Solder wire reaches the iron's tip through a small nozzle block, and its height has to be set by hand. This part links the block to a swivel post above it.

Both have a 4.1 mm cross hole and an M3 thumb screw that bears on whatever passes through. The post is 12 mm in diameter and the block 13 mm, measured along the link. The block must be adjustable from 15 to 30 mm below the post, centre to centre, and both must hold over their full width. Above the post there are 40 mm free.

A jammed wire can push the block sideways with 28 N. The tip beside it runs at 350 °C and spits flux, which gets wiped off. We need 300 a year.

Any height between 15 and 30 mm must be possible, so the link is a plain round rod that slides in both holes. Notches or a thread would only get in the way of the thumb screws.

The diameter is 4 mm, which leaves 0.1 mm of play in the holes. At the lowest setting the rod stands free for 24 mm below the post. A push of 28 N then gives 28 x 24 / 6.28 = 107 MPa and bends it about 0.05 mm, which stainless steel takes without a set.

The length follows from the same setting: 30 mm between centres, 6 mm to the top of the post and 6.5 mm to the foot of the block make 42.5 mm. I take 52 mm, so that an end always stands out above the post to hold it by.

Bright 303 bar already has the right diameter and resists flux. It is sawn, and both ends are faced and chamfered 0.4 mm so that they enter the holes easily.

CAD program (FreeCAD, mm):

```python
"""Nozzle rod."""

import FreeCAD as App
import Part
from FreeCAD import Vector

LEAD_IN = 0.4


def turned(steps):
    """Revolves a profile of (diameter, z) about Z."""
    profile = [(0, steps[0][1]), *((d / 2, z) for d, z in steps), (0, steps[-1][1])]
    points = [Vector(r, 0, z) for r, z in profile]
    face = Part.Face(Part.makePolygon(points + points[:1]))
    return face.revolve(Vector(0, 0, 0), Vector(0, 0, 1), 360)


def barrel(d, z, edge=LEAD_IN):
    """A profile of one diameter, chamfered at both ends."""
    return [(d - 2 * edge, z[0]), (d, z[0] + edge), (d, z[1] - edge), (d - 2 * edge, z[1])]


result = turned(barrel(4, (0, 52)))
Part.show(result)
```
